A telescope's front lens needs a tubular shade that slides 37.5 mm forward over the lens cell and back again. With the shade's front edge as zero and the shade closed, the cell's guiding land, 37.8 mm across, ends 2 mm behind that edge; a guide ring plugs into the shade's rear end with a seat 37.9 mm across and 4 mm long, its flange resting at 51.5 mm. Two trim rings of 39 mm bore are soldered round the outside, one with its front face at 13.5 mm and one ending at 51.5 mm, and the front must look level with a cap 39.2 mm across. Its end stops put 50 N along it, it is handled outdoors, and 1,500 are made a year.

Stock C260 drawn tube of 40 × 1 mm already has the 38 mm bore that runs on the 37.8 mm land with 0.1 mm all round. Only the outside needs skimming, which avoids any special tube.

The front 13.5 mm is turned to 39.2 mm to match the cap, and the rest to 38.9 mm. The step between them stops the front trim ring, whose 39 mm bore cannot pass it. The rear ring and the guide ring locate on the tube's end, at 51.5 mm.

The wall behind the step is 0.45 mm, a section of 54 mm², so 50 N gives 0.9 MPa. A scribed line, 0.5 mm wide and 0.15 mm deep, runs round the front 3.5 mm from the edge. The front corner has a 0.2 mm chamfer.

The model, in CadQuery:

```python
"""Sunshade. Drawn tube, skimmed to a step for its front bead. Heights run rearward from the cap's bottom, which puts the shade's front edge, the brief's zero, at 11.5."""

import cadquery as cq

BREAK = 0.2
SHADE_D, SHADE_REAR_D, SHADE_Z, SHADE_TOP = 39.2, 38.9, 11.5, 63
SCRIBE_Z, SCRIBE_W, SCRIBE_DEPTH = 15, 0.5, 0.15
FRONT_BEAD_Z = 25
SHADE_BORE = 38

scribe = (
    cq.Workplane("XY", origin=(0, 0, SCRIBE_Z - SCRIBE_W / 2))
    .circle(SHADE_D / 2 + 1)
    .circle(SHADE_D / 2 - SCRIBE_DEPTH)
    .extrude(SCRIBE_W)
)

shade = (
    cq.Workplane("XY", origin=(0, 0, SHADE_Z))
    .circle(SHADE_D / 2)
    .extrude(FRONT_BEAD_Z - SHADE_Z)
    .faces("<Z")
    .edges()
    .chamfer(BREAK)
    .faces(">Z")
    .workplane(origin=(0, 0, FRONT_BEAD_Z))
    .circle(SHADE_REAR_D / 2)
    .extrude(SHADE_TOP - FRONT_BEAD_Z)
    .cut(scribe)
    .faces(">Z")
    .workplane(origin=(0, 0, SHADE_TOP))
    .hole(SHADE_BORE)
)

result = shade
```
